Twelve of these make up a servo motor's winding, four in series in each phase; that is 360,000 a year. Each is laid in place round its own tooth.
- Tooth: 13 wide, 46 long, with 0.25 mm of liner on each side and an insulating crown 1.6 high on each end.
- Radial room: from 39.1 to 54.2 mm from the axis.
- The next teeth stand at 30° to each side. A winding needle 2.2 wide must still pass between two finished coils.
- Both ends rise at the rear through a circuit board, whose far face is 8.1 beyond the stack. Its holes can be placed to suit.
- Field: 0.9 T at a radius of 36.5, over 45 mm of magnet; winding factor 0.93.

The phase must give at least 0.85 N m/A and stay under 0.55 ohm cold. Current is 5.6 A rated, 16.8 A peak.

The torque constant settles the turns. 0.85 / (3/√2 × 2 × 0.93 × 0.9 × 0.045 × 0.0365) = 146 a phase, or 36.4 a coil. I take 38, which leaves 4 % for leakage.

The wire is enamelled copper, 0.95 mm bare and 1 mm over the enamel. A mean turn is about 133 mm, so a phase has 20 m of 0.709 mm² and 0.49 ohm.

The needle's lane settles how the turns lie. The first layer has fourteen places from the yoke inward, the second goes back over twelve, the third has eleven, and the last turn drops to the second layer at the inner end. Two neighbours then leave 2.5 mm for the 2.2 mm needle.

The wire steps from place to place across the tooth's rear end only. Its runs in the slots stay straight and parallel. Both ends finish at the rear and stand 1 mm out of the board for soldering.

CAD program (build123d, mm):

```python
"""Coil."""

import math
from build123d import *

STACK_L = 46
TOOTH_W = 13
LINER_T = 0.25
CROWN_H = 1.6
WALL_H = 6.5
WIRE_D, WIRE_PITCH, WIRE_BEND, COIL_R, COIL_END = 1, 1.02, 1.5, 53.6, 1  # round wire, 0.95 under its enamel: 0.49 ohm a phase
CROSSOVER = 3 * WIRE_PITCH  # half the length over which a turn steps to the next place
TURNS = [*[(k, 0) for k in range(14)], *[(k, 1) for k in range(12, 0, -1)], *[(k, 2) for k in range(2, 13)], (13, 1)]
COIL_HALF_W, COIL_HALF_L = TOOTH_W / 2 + LINER_T + WIRE_D / 2, STACK_L / 2 + CROWN_H + WIRE_D / 2
BOARD_T = 1.6


def lean(height, angle):
    return height * math.tan(math.radians(angle))


def bent(corners, closed=False):
    """Straight runs and tangent arcs through corners (point, radius)."""
    points, ends = [Vector(p) for p, _ in corners], []
    for k, (corner, (_, radius)) in enumerate(zip(points, corners)):
        come, go = (corner - points[k - 1]).normalized(), (points[(k + 1) % len(points)] - corner).normalized()
        back = lean(radius, come.get_angle(go) / 2)
        ends.append((corner - come * back, come, corner + go * back))
    edges = []
    for k, (start, come, end) in enumerate(ends):
        if (k or closed) and (start - ends[k - 1][2]).length > 1e-6:
            edges.append(Edge.make_line(ends[k - 1][2], start))
        if (end - start).length > 1e-6:
            edges.append(Edge.make_tangent_arc(start, come, end))
    return Wire(edges)


def coil_corners():
    """The wire's path round a tooth that lies along x: (corner, bend radius), from the start lead to the finish lead."""
    lead = STACK_L / 2 + WALL_H + BOARD_T + COIL_END
    corners, last, top = [], None, 0
    for place, layer in TURNS:
        w, front, bend = (size + layer * WIRE_PITCH for size in (COIL_HALF_W, COIL_HALF_L, WIRE_BEND))
        x, top = COIL_R - place * WIRE_PITCH, max(top, front)
        if last:
            corners += [((last[0], -last[1], top), last[2]), ((last[0], -CROSSOVER, top), WIRE_BEND), ((x, CROSSOVER, top), WIRE_BEND), ((x, w, top), bend)]
        else:
            corners += [((x, w, lead), 0)]
        corners += [((x, w, -front), bend), ((x, -w, -front), bend)]
        last = x, w, bend
    return [*corners, ((x, -w, lead), 0)]


with BuildPart() as coil:
    with BuildSketch(Plane(coil_corners()[0][0])):
        Circle(WIRE_D / 2)
    sweep(path=bent(coil_corners()))

result = coil.part
```
